Please design the stem that carries a heated wafer platen in a vacuum chamber. The platen is aluminium, weighs about 3 kg and runs at up to 400 °C. The chamber floor is at 120 °C and the stem's seal should stay near that.

Take the floor's upper face as zero. The platen's underside is at 67 mm and has a 22 mm hole in its middle. The floor is 25 mm thick, with a 36 mm bore and four 5.5 mm holes on a 49 mm circle, through which M5 screws come from below. A plate carrying the probes lies flat against the floor's underside.

Two heater ends of 5.9 mm, 6.5 mm either side of the axis, and two 3 mm probes, 7.5 mm either side at right angles to them, run down inside the stem. Seen from above, the four screws stand at 45° to both pairs. Inside is air, outside is vacuum. Stem and platen are lowered together, the stem through an 82 mm opening. Quantity: 20 a year.

Heat running down to the seal decides the shape. Between foot and platen the stem is a tube of 25 x 22 mm, 45 mm long. It passes 170 W/m K x 111 mm² x 280 K / 45 mm = 117 W, and it carries only 3 kg. The 22 mm bore clears the heater ends by 1.5 mm.

6061 can be brazed to the aluminium platen and expands with it. A 50 mm collar gives the braze its area. The stem is turned; seal groove and threads are cut after brazing and ageing, so that the heat can't distort them.

The 78 mm foot passes the opening with 2 mm all round. Its O-ring groove, 67.3 mm outside, surrounds the screws, so they stay on the air side. Air lifts the foot with up to 0.101 x 3,560 mm² = 360 N, or 90 N a screw. At 18 mm thick, the foot has 6 mm left above the 12 mm blind threads. The spigot ends 3 mm inside the floor, so the plate below seats on the floor.

CAD program (build123d, mm):

```python
"""Platen stem."""

import math
from build123d import *

ZERO = Vector(0, 0, 0)
RIGHT, BACK, UP = Vector(1, 0, 0), Vector(0, 1, 0), Vector(0, 0, 1)


def polar(r, angle, z=0):
    return Vector(r * math.cos(math.radians(angle)), r * math.sin(math.radians(angle)), z)


def circle_of(count, d, start=0, z=0):
    return [polar(d / 2, start + 360 * k / count, z) for k in range(count)]


def several(value):
    return list(value) if isinstance(value, (list, tuple, range)) else [value]


def at(point, way=UP, x=None):
    """The place of a piece whose z axis points that way."""
    x = x or (BACK if abs(way.X) > 0.999 else RIGHT - way * way.X)
    return Plane(point, x, way).location


def on(points, way=UP, x=None):
    return [at(point, way, x) for point in several(points)]


SLIP = 0.05
STEM_SPIGOT_D, STEM_SPIGOT_L, STEM_FLANGE_D, STEM_FLANGE_T, STEM_BORE = 36, 22, 78, 18, 22
STEM_NECK, STEM_COLLAR = (25, 45), (50, 4)
STEM_SCREWS, STEM_THREAD_L, STEM_H = circle_of(4, 49, 45), 12, STEM_FLANGE_T + STEM_NECK[1] + STEM_COLLAR[1]
STANDARD = {
    "Weld nut": "ISO4032 M10",
    "Foot nut": "ISO4035 M10",
    "Caster screw": "ISO7380 M6x10",
    "Shelf screw": "ISO7380 M5x10",
    "Deck screw": "ISO10642 M5x12",
    "Hinge screw": "ISO10642 M5x12",
    "Door screw": "ISO10642 M5x16",
    "Handle screw": "ISO7380 M6x16",
    "Catch screw": "ISO7380 M4x20",
    "Chamber bolt": "ISO4762 M8x25",
    "Lid seal": "ORING 340x5.3",
    "Rim seal": "ORING 7x2",
    "Lid pin": "ISO2338 5x16",
    "Heater screw": "ISO4762 M6x16",
    "Boss seal": "ORING 11.2x1.5",
    "Window seal": "ORING 24x2",
    "Window screw": "ISO7380 M4x20",
    "Port seal": "ORING 41x3",
    "Port bolt": "ISO4762 M6x40",
    "Platen pin": "ISO2338 4x16",
    "Stem seal": "ORING 58x3",
    "Stem screw": "ISO4762 M5x40",
    "Inlet seal": "ORING 45x3",
    "Inlet screw": "ISO4762 M5x16",
    "Foot seal": "ORING 7x2",
    "Foot screw": "ISO4762 M3x12",
    "Lid bolt": "ISO4762 M8x45",
    "Jack screw": "ISO4026 M8x30",
    "Jack nut": "ISO4035 M8",
    "Carriage bolt": "ISO4762 M8x35",
    "Carriage dowel": "ISO2338 6x30",
    "Rod washer": "ISO7089 M12",
    "Rod nut": "ISO4032 M12x1.25",
    "Sensor target": "ISO4017 M8x16",
    "Guide screw": "ISO4762 M8x25",
    "Back screw": "ISO4762 M6x20",
    "Lift bolt": "ISO4762 M8x25",
    "Cylinder screw": "ISO4762 M6x35",
    "Flange bolt": "ISO4017 M8x30",
    "Stay screw": "ISO7380 M5x12",
    "Stay cap screw": "ISO4762 M4x30",
    "Pump screw": "ISO4762 M6x12",
    "Nipple screw": "ISO7380 M4x8",
    "Box screw": "ISO7380 M5x10",
    "Sheet screw": "ISO7380 M4x6",
    "Duct screw": "ISO7380 M4x8",
    "Block screw": "ISO7380 M4x12",
    "Block set screw": "ISO4026 M4x6",
    "Pulse screw": "ISO10642 M4x12",
    "Valve plate screw": "ISO4762 M4x16",
    "Valve screw": "ISO7380 M4x8",
    "Spigot screw": "ISO10642 M6x16",
    "Swing pin": "ISO2338 5x12",
    "Knuckle bolt": "ISO4762 M6x45",
    "Pivot bolt": "ISO7380 M8x60",
    "Pivot nut": "ISO7040 M8",
    "Link pin": "ISO2338 8x40",
    "Spring pin": "ISO2338 8x50",
    "Tilt washer": "NYLON M8",
    "VESA screw": "ISO4762 M4x12",
    "Tray screw": "ISO7380 M5x10",
    "Rail screw": "ISO7380 M4x6",
    "Board standoff": "STANDOFF M3x8",
    "Board screw": "ISO7380 M3x6",
    "Bulkhead screw": "ISO7380 M5x8",
    "Service screw": "ISO7380 M4x8",
    "Bank screw": "ISO7380 M4x8",
    "Panel screw": "ISO7380 M5x8",
    "Fan screw": "ISO7380 M4x8",
    "Earth washer": "ISO7089 M5",
    "Earth screw": "ISO4762 M5x10",
    "Earth stud": "STUD M5x12",
    "Earth nut": "ISO4032 M5",
    "Tie screw": "ISO7380 M4x6",
}


def boss(d, length, points=ZERO, way=UP, mode=Mode.ADD):
    with Locations(*on(points, way)):
        Cylinder(d / 2, length, align=(Align.CENTER, Align.CENTER, Align.MIN), mode=mode)


def bore(d, depth, points=ZERO, way=UP):
    boss(d, depth, points, way, Mode.SUBTRACT)


def outline(corners, plane=Plane.XY):
    """A sketch through corners (x, y) or (x, y, radius)."""
    with BuildSketch(plane) as sketch:
        points = [tuple(corner)[:2] for corner in corners]
        turn = sum(a[0] * b[1] - a[1] * b[0] for a, b in zip(points, points[1:] + points[:1]))
        Polygon(*points[::1 if turn > 0 else -1], align=None)
        for x, y, r in [corner for corner in corners if len(corner) == 3]:
            fillet(sketch.vertices().sort_by_distance((x, y, 0))[0], r)
    return sketch.sketch


def turned(corners, point=ZERO, way=UP, mode=Mode.ADD):
    """Revolves corners (diameter, height) or (diameter, height, radius) about the axis through the point."""
    place = Plane(at(point, way))
    section = outline([(d / 2, *rest) for d, *rest in corners], Plane(point, place.x_dir, -place.y_dir))
    revolve(section, Axis(point, way), mode=mode)


def o_ring(name):
    return [float(size) for size in STANDARD[name.capitalize()].split()[1].split("x")]


def groove_sizes(name):
    """Outside, land and depth of the face groove that stretches this O-ring a little and squeezes it by a quarter."""
    inside, cord = o_ring(name)
    land = round(1.02 * inside, 1)
    return round(land + 2.7 * cord, 1), land, 0.75 * cord


def seal_groove(name, points=ZERO, way=UP):
    outside, land, depth = groove_sizes(name)
    for point in several(points):
        turned([(land, 0), (outside, 0), (outside, depth), (land, depth)], point, way, Mode.SUBTRACT)


spigot, neck_top = STEM_SPIGOT_D - 2 * SLIP, STEM_FLANGE_T + STEM_NECK[1]
with BuildPart() as stem:
    turned([(STEM_BORE, -STEM_SPIGOT_L), (spigot - 2, -STEM_SPIGOT_L), (spigot, 1 - STEM_SPIGOT_L), (spigot, 0), (STEM_FLANGE_D, 0), (STEM_FLANGE_D, STEM_FLANGE_T),
            (STEM_NECK[0], STEM_FLANGE_T), (STEM_NECK[0], neck_top), (STEM_COLLAR[0], neck_top), (STEM_COLLAR[0], STEM_H), (STEM_BORE, STEM_H)])
    seal_groove("Stem seal")
    bore(5, STEM_THREAD_L, STEM_SCREWS)

result = stem.part
```
